- Upper of two flat plates that hold eight arm hinges in the hub of a folding multirotor. Datum: hub centre; arms at 22.5° and every 45° from there.
- Hinge blocks: 31 mm wide, from radius 125.5 to 164.5 mm. Each takes four M3 screws, at radii 130 and 160 mm, 12.5 mm either side of the arm's line.
- Side walls: eight, 2 mm thick, midway between the arms, mid-plane 129.5 mm from the centre. Each has a tab 18.8 mm wide that enters this part by 2 mm from below.
- Hatch: an eight-pointed star, 2 mm thick, lying flush in this part. Sharp corners at radius 124.9 mm on the arm lines (rounded 5 mm) and 60.5 mm between them (rounded 4 mm). It lifts out once its screws are undone.
- Load: each hinge pushes inward with about 285 N at full thrust.
- Outdoor use; 200 a year.

The hatch must lie flush, so the plate is 2 mm thick like the hatch. It is routed from phenolic laminate sheet in one setting, with every inner corner rounded for the cutter.

The opening follows the hatch with an even 1 mm gap. What remains is a ring. At its narrowest, from a star tip past a hinge screw to the outer edge, about 27 mm of width is left. Eight pushes of 285 N put 285 / (2 sin 22.5°) = 370 N round it. On 54 mm² that is about 7 MPa, so the direct load does not limit the opening; the bending on top of it is to be tested.

Lobes 39 mm wide cover the 31 mm hinge blocks, and 16 mm radii lead them into the ring. Screw holes are 3.2 mm.

The wall slots are 2.2 mm wide with round ends, 20.2 mm overall. A square tab's corners then stand within 0.1 mm of the ends. A 0.3 mm chamfer on the inner face guides eight tabs in at once. Only 1.9 mm of plate is left outside each slot, which is the place to handle with care.

CAD program (FreeCAD, mm):

```python
"""Top plate."""

import FreeCAD as App
import Part
from FreeCAD import Vector
from math import cos, radians, sin, tan

ARMS = 8
PITCH = 360 / ARMS
ARM_ANGLES = [PITCH / 2 + k * PITCH for k in range(ARMS)]
PIVOT_R = 177.5
M3 = 3
CLEAR = {M3: 3.2}
SHEET = 2
HUB_FLAT = 132.5  # centre to the edges between the lobes
LOBE_TIP, LOBE_W, LOBE_R, LOBE_ROOT_R = 165, 39, 3, 16
WALL_AT = 129.5
TAB_SLOT_L, TAB_SLOT_W, TAB_SLOT_CHAMFER = 18, SHEET + 0.2, 0.3  # between the centres of its round ends; a lead-in on the inner face
HATCH_POINT, HATCH_VALLEY, HATCH_TIP_R, HATCH_VALLEY_R = 128, 62, 6, 3  # the opening, to its sharp corners
BASE_SCREW_X, BASE_SCREW_Y = (-47.5, -17.5), 12.5


def turned(x, y, angle):
    """The point (x, y), turned about the origin."""
    a = radians(angle)
    return x * cos(a) - y * sin(a), x * sin(a) + y * cos(a)


def all_round(corners, angles=ARM_ANGLES):
    """Points or corners, repeated at every arm."""
    return [(*turned(x, y, angle), *rest) for angle in angles for x, y, *rest in corners]


def star(point, valley, tip_r, valley_r):
    return all_round([(point, 0, tip_r), (*turned(valley, 0, PITCH / 2), valley_r)])


LOBE_ROOT = (HUB_FLAT - LOBE_W / 2 * sin(radians(PITCH / 2))) / cos(radians(PITCH / 2))
HUB_OUTLINE = all_round([(LOBE_ROOT, -LOBE_W / 2, LOBE_ROOT_R), (LOBE_TIP, -LOBE_W / 2, LOBE_R), (LOBE_TIP, LOBE_W / 2, LOBE_R), (LOBE_ROOT, LOBE_W / 2, LOBE_ROOT_R)])
HATCH_OPENING = star(HATCH_POINT, HATCH_VALLEY, HATCH_TIP_R, HATCH_VALLEY_R)
BASE_SCREWS = [(x, side * BASE_SCREW_Y) for x in BASE_SCREW_X for side in (-1, 1)]
LOBE_SCREWS = [(PIVOT_R + x, y) for x, y in BASE_SCREWS]
HUB_SCREWS = all_round(LOBE_SCREWS)


def outline(corners):
    """A face of a polygon whose corners are rounded."""
    points = [Vector(x, y, 0) for x, y, _ in corners]
    arcs = []
    for i, (_, _, radius) in enumerate(corners):
        corner = points[i]
        back = (points[i - 1] - corner).normalize()
        ahead = (points[(i + 1) % len(points)] - corner).normalize()
        inward = (back + ahead).normalize()
        half = back.getAngle(ahead) / 2
        setback = radius / tan(half)
        arcs.append((corner + back * setback, corner + inward * (radius / sin(half) - radius), corner + ahead * setback))
    edges = []
    for i, (start, middle, end) in enumerate(arcs):
        edges.append(Part.Arc(start, middle, end).toShape())
        edges.append(Part.LineSegment(end, arcs[(i + 1) % len(arcs)][0]).toShape())
    return Part.Face(Part.Wire(edges))


def tab_slot():
    """The slot for a wall's tab, on the x axis."""
    r, y = TAB_SLOT_W / 2, TAB_SLOT_L / 2
    a, b = Vector(WALL_AT + r, -y, 0), Vector(WALL_AT + r, y, 0)
    c, d = Vector(WALL_AT - r, y, 0), Vector(WALL_AT - r, -y, 0)
    wire = Part.Wire([
        Part.LineSegment(a, b).toShape(),
        Part.Arc(b, Vector(WALL_AT, y + r, 0), c).toShape(),
        Part.LineSegment(c, d).toShape(),
        Part.Arc(d, Vector(WALL_AT, -y - r, 0), a).toShape(),
    ])
    return Part.Face(wire).extrude(Vector(0, 0, SHEET))


def hub_blank():
    """What both hub plates share: the lobes, the hinge screws and the slots for the walls. The inner face is up."""
    plate = outline(HUB_OUTLINE).extrude(Vector(0, 0, SHEET))
    holes = [Part.makeCylinder(CLEAR[M3] / 2, SHEET, Vector(x, y, 0)) for x, y in HUB_SCREWS]
    slots = [tab_slot().rotated(Vector(0, 0, 0), Vector(0, 0, 1), k * PITCH) for k in range(ARMS)]
    plate = plate.cut(holes + slots)
    top = max(plate.Faces, key=lambda face: face.CenterOfMass.z)
    mouths = [wire for wire in top.Wires if not wire.isSame(top.OuterWire)]
    return plate.makeChamfer(TAB_SLOT_CHAMFER, [edge for mouth in mouths if mouth.Length > TAB_SLOT_L for edge in mouth.Edges])


plate = hub_blank().cut(outline(HATCH_OPENING).extrude(Vector(0, 0, SHEET)))

result = plate
Part.show(result)
```
